Each wheel of a small toy robot has its own gearmotor, lying in a cradle of the lower shell. This part holds the gearhead down. The datum is the top of two screw bosses, midway between them.

- The gearhead is 12 mm wide and 9 mm long. Its underside is 3 mm above the datum and its top 13 mm.
- The bosses are 4.6 mm across and stand 10.3 mm to either side. They take 2.2 mm thread-forming screws with 4.2 mm heads.
- Along the motor's axis there is room for 4.5 mm each way from the screws' line, between a wall and a rib.
- From 13.5 mm up, the part passes through a cut-out 26 mm wide in a circuit board.
- The motor stalls at 0.08 N m, in both directions.
- It is fitted from above, by hand; 60,000 a year.

Stall torque puts only 0.08 / 0.0206 = 3.9 N on the screws, so stiffness and easy fitting decide the shape. A moulded PA6 bridge does it: tough enough to be screwed down hard on its ears.

The channel's roof is 12.8 mm above the ears' underside, 0.2 mm less than the gearhead's top, so that the screws draw the ears down the last 0.2 mm and press the gearhead into its cradle. A roof level with the gearhead's top would give the screws nothing to close: the ears would land on the bosses just as the roof touched, and a channel moulded 0.1 mm too deep would leave the gearhead 0.1 mm loose, to rock whenever the motor reverses. With the lower roof, the same error still leaves the screws 0.1 mm to close. The channel's sides leave 0.02 mm each at the top and open by 0.6° downward. That draft lets the core out, and together with a flare at the mouth it guides the clamp over the gearhead.

Walls are about 1.5 mm, the roof 1.7 mm and the ears 2 mm thick, with 2.4 mm screw holes. The ears span 27 mm and lie low, while the bridge above them is only some 15 mm wide and clears the board's cut-out. At 8.4 mm along the axis, the part keeps 0.3 mm from the wall and the rib. The upper edges are rounded.

CAD program (build123d, mm):

```python
"""Motor clamp."""

import math
from build123d import *

DRAFT = 1.0
FINE_DRAFT = 0.6  # ribs, bosses and bores
AXLE = 28
SCREW_HOLE = 2.4
GEAR_W = 12
GEAR_H = 10
CLAMP_W, CLAMP_L, CLAMP_WALL, CLAMP_EAR, CLAMP_SCREW_Y, CLAMP_Z = 8.4, 27, 1.5, 2, 10.3, 20
CLAMP_SQUEEZE = 0.2  # the roof is so much lower than the gearhead's top, for the screws to close


def lean(height, angle=DRAFT):
    return abs(height) * math.tan(math.radians(angle))


def section(*corners, plane=Plane.XZ):
    """A closed outline. A corner is (u, v) or (u, v, radius); a list of points is a smooth curve through them."""
    runs = [corner if isinstance(corner, list) else [corner[:2]] for corner in corners]
    with BuildSketch() as sketch:
        with BuildLine():
            for run, following in zip(runs, runs[1:] + runs[:1]):
                if len(run) > 1:
                    Spline(*run)
                Line(run[-1], following[0])
        make_face()
        for u, v, radius in (corner for corner in corners if isinstance(corner, tuple) and len(corner) == 3):
            fillet(sketch.vertices().sort_by_distance((u, v, 0))[0], radius)
    return plane * sketch.sketch.face()


def post(d, root, tip, mode=Mode.ADD, draft=FINE_DRAFT):
    """A round boss or cored hole between two heights, d across at its tip and wider by the draft at its root."""
    base = Plane((0, 0, root), z_dir=(0, 0, tip - root))
    if draft:
        add(Solid.make_cone(d / 2 + lean(tip - root, draft), d / 2, abs(tip - root), base), mode=mode)
    else:
        add(Solid.make_cylinder(d / 2, abs(tip - root), base), mode=mode)


def hole(d, z0, z1):
    """A short straight hole."""
    post(d, z0, z1, Mode.SUBTRACT, 0)


def tapered(x, y, length, width, root, tip, corner=0, draft=FINE_DRAFT):
    """A rib or pocket between two heights, length by width at its tip and larger by the draft at its root."""
    ends = []
    for z, more in ((root, lean(tip - root, draft)), (tip, 0)):
        with BuildSketch(Plane((x, y, z))) as end:
            if corner:
                RectangleRounded(length + 2 * more, width + 2 * more, corner + more)
            else:
                Rectangle(length + 2 * more, width + 2 * more)
        ends.append(end.sketch.wire())
    return Solid.make_loft(ends, ruled=True)


def clamp_channel():
    """The gearhead's room under the clamp, with a lead-in at its mouth."""
    side, top = GEAR_W / 2 + 0.02, AXLE + GEAR_H / 2 - CLAMP_SQUEEZE - CLAMP_Z
    half = [(side, top), (side + lean(top, FINE_DRAFT), 0.5), (side + 0.6, 0)]
    return Solid.extrude(section(*half, *[(-y, z) for y, z in half[::-1]], plane=Plane.YZ.offset(-CLAMP_W)), (2 * CLAMP_W, 0, 0))


saddle, top = GEAR_W + 2 * CLAMP_WALL, AXLE + GEAR_H / 2 + CLAMP_WALL - CLAMP_Z
with BuildPart() as clamp:
    add(tapered(0, 0, CLAMP_W - 2 * lean(top), saddle, 0, top, draft=DRAFT))
    fillet(clamp.edges().group_by(Axis.Z)[-1].filter_by(Axis.X), CLAMP_WALL)
    add(tapered(0, 0, CLAMP_W - 2 * lean(CLAMP_EAR), CLAMP_L - 2 * lean(CLAMP_EAR), 0, CLAMP_EAR, 2, DRAFT))
    add(clamp_channel(), mode=Mode.SUBTRACT)
    with Locations((0, CLAMP_SCREW_Y), (0, -CLAMP_SCREW_Y)):
        hole(SCREW_HOLE, 0, CLAMP_EAR)

result = clamp.part
```
